One part must set the spring load in a valve and also carry the rear end of its shaft. Depths run rearward from the face of the thrust bearing it pushes.
- Thrust bearing washer: 13 mm bore, 26 mm outside, 2,750 N. The springs behind that load give about 1,260 N/mm.
- Shaft: 11.96 mm, stainless steel, turning 60° back and forth through the part.
- Housing: 27 mm smooth bore to 2.3 mm, then an M28 x 1 thread to the rear face at 8.1 mm.
- Nothing may stand out beyond the rear face, where a drive fits. The load is set from that side, on a gauge, with the shaft in place.
- Dry surroundings, 4 to 60 °C. Yearly number: 500.

Bronze CuSn12 lets one piece be both nut and bearing: it runs well on a stainless shaft and won't seize in a steel thread.

A thread alone would leave the shaft's bore loose, so a register 26.96 mm across and 2 mm long centres the nut in the smooth bore. Register, 12 mm bore, bearing face and thread are turned in one chucking, which keeps them true to each other.

A 1.5 mm relief separates register and thread. The 4.5 mm of thread has 3.5 mm at full height between its chamfers, about three quarters of it metal at the shear line, so the load gives 2,750 / (0.75 x π x 27 x 3.5), about 12 MPa. One turn changes the load by about 1,260 N, so 10° is about 35 N, fine enough to set on a gauge. The nut has no lock of its own, so once the load is set, threadlocker on the thread must hold it there.

At 8 mm long the nut ends 0.1 mm inside the rear face, so springs over 126 N too strong must be changed. Two 3.1 mm holes, 4 mm deep on a 20 mm circle, take a pin spanner around the shaft.

CAD program (build123d, mm):

```python
"""Loading nut."""

from build123d import *

EDGE = 0.3  # broken edges
CHAMBER_D = 27
STEM_D = 12
RUN_PLAY = 0.04
NUT_D = 28
NUT_L = 8
NUT_CHAMFER = 0.5
REGISTER_L, NUT_RELIEF_D, NUT_RELIEF_W = 2, 26.6, 1.5  # the register centres the nut in the chamber
SPANNER_CIRCLE, SPANNER_D, SPANNER_DEPTH, SPANNER_HOLES = 20, 3.1, 4, 2
REGISTER_D, NUT_NOSE = CHAMBER_D - RUN_PLAY, REGISTER_L + NUT_RELIEF_W


def turned(*corners):
    """A round body from the (diameter, z) corners of its section."""
    with BuildPart(mode=Mode.PRIVATE) as body:
        with BuildSketch(Plane.XZ):
            Polygon(*[(d / 2, z) for d, z in corners], align=None)
        revolve(axis=Axis.Z)
    return body.part


def rims(part, d):
    """The round edges of that diameter, from the rear to the front."""
    return part.edges().filter_by(GeomType.CIRCLE).filter_by(lambda e: abs(2 * e.radius - d) < 0.001).sort_by(Axis.Z)


with BuildPart() as nut:  # its bore is the shaft's rear bearing
    add(turned((0, 0), (REGISTER_D, 0), (REGISTER_D, -REGISTER_L), (NUT_RELIEF_D, -REGISTER_L), (NUT_RELIEF_D, -NUT_NOSE),
               (NUT_D, -NUT_NOSE), (NUT_D, -NUT_L), (0, -NUT_L)))
    chamfer(rims(nut, NUT_D), NUT_CHAMFER)
    Hole(STEM_D / 2)
    chamfer([rims(nut, STEM_D)[-1], rims(nut, REGISTER_D)[-1]], EDGE)
    with Locations((0, 0, -NUT_L)), PolarLocations(SPANNER_CIRCLE / 2, SPANNER_HOLES):
        Hole(SPANNER_D / 2, SPANNER_DEPTH)

result = nut.part
```
